When a transformer coil is lowered over its core limb it has about 2 mm of play all round, and two packings, one at the front and one at the rear, then have to take up that play so that the coil stays centred in transport and service. The limb presents a flat face 80 wide, 107 from its axis, and the coil's paper tube has a bore of 234 and a height of 480; the packings are driven in from above before the top yoke is closed. They lie in hot oil next to the core, must not conduct, and are needed at 1,200 a year.

The space to fill is bounded by a flat on one side and a cylinder on the other. It is 117 − 107 = 10 deep in the middle and narrows toward the sides. A flat strip fills it well enough, because its two outer edges bear on the tube and its back lies on the limb.

Width and thickness go together. At 60 × 6 the outer edges lie √(30² + 113²) = 116.9 from the axis, just inside the bore's 117. A strip as wide as the limb's face would have to be under 3 thick, too flimsy to drive 480 deep.

That fit is close, and stacked cores vary, so each strip is planed to its own limb. It runs the coil's full 480, which supports the thin tube from end to end.

Laminated pressboard insulates, stands hot oil and is stiff enough to be driven. It is bought as strip 8 thick and sawn to length. The drawn 6 is the nominal size after planing: the edges touch the tube only at √(117² − 30²) − 107 = 6.1, so strip bought at 6 would sit loose with nothing left to plane.

The part in build123d (millimetres):

```python
"""Limb wedge. Planed to fit, and driven between the limb and the coil's paper tube.

The origin is the middle of the strip's lower end, 110 from the limb's axis; y runs through its thickness and z up.
"""

from build123d import *

COIL_H = 480
LIMB_WEDGE = (60, 6)
CUT = Mode.SUBTRACT
THROUGH = (-4000, 4000)
XY = Plane.XY
CENTRE = [(0, 0)]


def about(size, middle=0):
    return middle - size / 2, middle + size / 2


def mid(span):
    return (span[0] + span[1]) / 2


def raise_sketch(sketch, span, plane, mode):
    extrude(plane.offset(min(span)) * sketch, abs(span[1] - span[0]), dir=plane.z_dir, mode=mode)


def block(xs, ys, zs, r=0, at=CENTRE, plane=XY, mode=Mode.ADD):
    with BuildSketch() as outline:
        with Locations(*[(x + mid(xs), y + mid(ys)) for x, y in at]):
            size = abs(xs[1] - xs[0]), abs(ys[1] - ys[0])
            RectangleRounded(*size, r) if r else Rectangle(*size)
    raise_sketch(outline.sketch, zs, plane, mode)


def rounds(d, span, at=CENTRE, plane=XY, mode=Mode.ADD):
    with BuildSketch() as circles:
        with Locations(*at):
            Circle(d / 2)
    raise_sketch(circles.sketch, span, plane, mode)


def holes(d, at=CENTRE, span=THROUGH, plane=XY):
    rounds(d, span, at, plane, CUT)


def flat(wide, high, thick, hole=0, at=CENTRE, r=0):
    """A plain plate or flat bar standing on z = 0."""
    with BuildPart() as plate:
        block(about(wide), about(high), (0, thick), r)
        if hole:
            holes(hole, at)
    return plate.part


result = flat(*LIMB_WEDGE, COIL_H)
```
